Design the motor shaft of a hollow robot joint; it turns at up to 3,000 rpm and carries 1.5 N m at most. All positions run from the rear face of the front bearing, positive to the back. A gear's wave generator, bore Ø19 with a flat 9 mm from the axis, sits from -19.5 to -12.5; a Ø20 lip seal from -12 to -8. Bearings 20 x 32 x 7 stand from -7 to 0 and from 23.4 to 30.4. A bonded magnet ring, bore Ø22.5 and 18 mm long, starts at 1.5. A brake hub is pressed on Ø20 from 30.4 and has room for the shaft up to 38.7. Through the middle runs a Ø12 cable tube that turns at another speed. The yearly need is 600.

Everything on this shaft must run true, and the wall is thin. I turn it from C45 and grind the bearing seats; aluminium would wear under the seal lip. Soft C45 would too, only more slowly: the lip runs at 3.1 m/s and asks for 45 HRC, some 420 HB, and untreated C45 has about 200 HB. So I have the lip's track, Ø20 from -11.7 to -8, induction hardened to at least 45 HRC, 0.3 mm deep after grinding. This comes before all grinding, since the heat can warp so thin a wall; the track is then plunge-ground together with the front bearing's seat, so that no spiral carries grease under the lip.

A Ø16 bore gives the cable tube 2 mm all round and leaves 2 mm of wall at Ø20. On the Ø19 nose, 1.5 N m makes only 1,500 × 9.5 / 6,360 = 2.2 MPa in the full ring, so the 0.5 mm flat that drives the wave generator is affordable.

The middle is Ø22.5. Its ends are the shoulders for both bearings, and the magnet ring slides on from the back against a Ø24.5 collar 1 mm wide. The nose is 0.5 mm smaller in radius than the bearing seat, so the front bearing passes over it, and a short cone leads the seal's lip up to Ø20.

The shaft ends at 38.5, just short of the hub's inner lip. Its bare nose can stand on an anvil while the hub is pressed on.

CAD program (OpenSCAD, mm):

```openscad
// Rotor shaft 20. z = 0 is the gear's back face; the rear face of the front bearing, the brief's datum, stands at z = 10.

$fn = 96;
eps = 0.01;

LEAD_IN = 0.5;
EDGE = 0.3;

// Bearing 6804
shaft_d = 20;
bearing_w = 7;

// Drive module, size 20
race_l = 7;  // the output bearing's length in its seat
cup_l = 30.5;  // of the flexspline
stack = 18;
nest = 2.5;  // the coils reach so far round the front bearing's boss
seal_w = 4;

CAN_SPIGOT = 2;
CAN_LIP = 1;
WINDING = 3;
CAM_W = 7;
SHAFT_FLAT = 0.5;
SHAFT_WALL = 2;
SHAFT_END = 6;
PLATE_T = 6;
PLATE_SPIGOT = 2;
PLATE_LIP = 1.5;
PRELOAD_T = 0.6;

// shaft_z runs from the gear's mounting face; floor_z, stack_z and can_l from its back face, gear_l behind
gear_l = race_l + cup_l + CAN_SPIGOT;
floor_z = seal_w - CAN_SPIGOT + CAN_LIP + bearing_w;
stack_z = floor_z - nest + 1 + WINDING;
can_l = stack_z + stack + WINDING + 2 + PLATE_SPIGOT;
shaft_z = gear_l - CAN_SPIGOT - 0.5 - CAM_W;
seat_d = shaft_d + 2.5;  // under the rotor

shaft_flat = (shaft_d - 1) / 2 - SHAFT_FLAT;
rear_bearing_z = can_l + PLATE_T - PLATE_LIP - PRELOAD_T - bearing_w;

bore = shaft_d / 2 - SHAFT_WALL;
r = shaft_d / 2;
seat = seat_d / 2;
nose = r - 0.5;
front = shaft_z - gear_l;
back = can_l + PLATE_T + SHAFT_END;

// The corners [r, z] of a turned profile; a third number chamfers that corner.
function chamfered(profile) =
    let (n = len(profile))
    [for (k = [0 : n - 1])
        let (p = profile[k], here = [p[0], p[1]])
        each len(p) > 2
            ? [for (m = [k + n - 1, k + 1])
                let (q = profile[m % n], way = [q[0], q[1]] - here)
                here + way / norm(way) * p[2]]
            : [here]];

rotor_shaft_profile = [
    [bore, front, EDGE],
    [nose, front, EDGE],
    [nose, front + CAM_W],
    [r, front + CAM_W + 0.8],
    [r, floor_z],
    [seat, floor_z],
    [seat, stack_z - 1],
    [seat + 1, stack_z - 1],
    [seat + 1, stack_z],
    [seat, stack_z],
    [seat, rear_bearing_z, EDGE],
    [r, rear_bearing_z],
    [r, back, LEAD_IN],
    [bore, back, EDGE]
];

// The seal's track, z = -1.7 to 2, is induction hardened to at least 45 HRC, then ground together with the front bearing's seat
module shaft() {
    difference() {
        rotate_extrude()
            polygon(chamfered(rotor_shaft_profile));
        // drives the wave generator
        translate([shaft_flat, -shaft_d / 2, front - eps])
            cube([2, shaft_d, CAM_W + eps]);
    }
}

shaft();
```
